- Upper jaw of a clamp that holds two folding propeller blades on a drone's rotor.
- Datum: rotor axis; y runs through both blade pivots.
- Pivots: 14 mm steel pins at y = ±42, ending 5.5 mm above this piece's underside.
- Each blade root turns under a 36 mm friction washer, which needs full backing.
- It rests on the lower jaw's pillar, 64 mm (x) × 38 mm (y). Four M6 screws pass at x = ±21, y = ±10.
- Above each pin, an M8 screw with a 24 mm washer sets the blade's friction, so it must press this piece and not the pin.
- Load: each blade pulls 7.6 kN outward; about 4.2 kN of that comes here.
- Speed to 2580 rpm, in spray.
- 1200 a year.

The two blades pull in opposite directions, so this jaw is a flat tie between the pins. A plate does that with the least work: it is cut by water jet, since a laser would leave fine heat cracks along the edges of 7075, and the pins' eyes are then reamed in a jig to 14.03 mm.

The ends are 36 mm wide and round, so they back the friction washers fully. The middle widens to 64 × 44 mm over the pillar and its four screws.

At 6 mm thickness the section beside an eye is (36 − 14) × 6 = 132 mm², or 32 MPa. The pin bears on about 5 mm of the eye, which gives roughly 60 MPa. 7075-T6 carries both easily.

The pins stop 0.5 mm below the top face, so the M8 screws clamp the plate. The eyes are masked when the part is anodised, which keeps the reamed fit.

CAD program (build123d, mm):

```python
"""Hub cap."""

from collections import namedtuple
from functools import cache
from math import cos, radians, sin
from build123d import *

MILL_R = 5.3
HUB_CAP_T = 6
HUB_SCREWS, PILLAR = (42, 20), (64, 38)
BLADE_PIN_D = 14
BLADE_PIVOT = 42
CUT = Mode.SUBTRACT
PITCH = {3: 0.5, 4: 0.7, 5: 0.8, 6: 1, 8: 1.25, 12: 1.5, 36: 1.5}
CLEAR = {3: 3.4, 4: 4.5, 5: 5.5, 6: 6.6, 8: 8.4}


def polar(r, angle, centre=(0, 0)):
    return centre[0] + r * cos(radians(angle)), centre[1] + r * sin(radians(angle))


def grid(width, length):
    return [(i * width / 2, j * length / 2) for i in (-1, 1) for j in (-1, 1)]


def inside_corners(builder):
    """The corners of a sketch that a cutter leaves round."""
    face = builder.face()
    around = lambda v: sum(face.is_inside((*polar(0.05, a + 2, (v.X, v.Y)), 0)) for a in range(0, 360, 8))
    return [v for v in builder.vertices() if around(v) > 24]


Bore = namedtuple("Bore", "at d depth kind through", defaults=("drill", True))  # runs along -z of its place; kind: drill, tap, ream


def bores(holes):
    """Cuts holes; a blind thread has three more pitches of tap drill under it."""
    tools = []
    for hole in holes:
        tools.append(hole.at * Solid.make_cylinder(hole.d / 2, hole.depth + 2, Plane((0, 0, -hole.depth))))
        if hole.kind == "tap" and not hole.through:
            tools.append(hole.at * Solid.make_cylinder((hole.d - PITCH[hole.d]) / 2, 3 * PITCH[hole.d] + 1, Plane((0, 0, -hole.depth - 3 * PITCH[hole.d]))))
    add(tools, mode=CUT)


HUB_SPOTS = grid(*HUB_SCREWS)


def hub_outline():
    with BuildSketch() as outline:
        SlotCenterToCenter(2 * BLADE_PIVOT, 36, rotation=90)
        RectangleRounded(PILLAR[0], PILLAR[1] + 6, 4)
        fillet(inside_corners(outline), MILL_R)
    return outline.sketch


PIVOT_SPOTS = [(0, BLADE_PIVOT), (0, -BLADE_PIVOT)]


def cap_eyes():
    return [Bore(Pos(x, y, HUB_CAP_T), BLADE_PIN_D + 0.03, HUB_CAP_T + 1, "ream") for x, y in PIVOT_SPOTS]


@cache
def make_hub_cap():
    with BuildPart() as cap:
        extrude(hub_outline(), HUB_CAP_T)
        bores([Bore(Pos(x, y, HUB_CAP_T), CLEAR[6], HUB_CAP_T) for x, y in HUB_SPOTS] + cap_eyes())
    return cap.part


result = make_hub_cap()
```
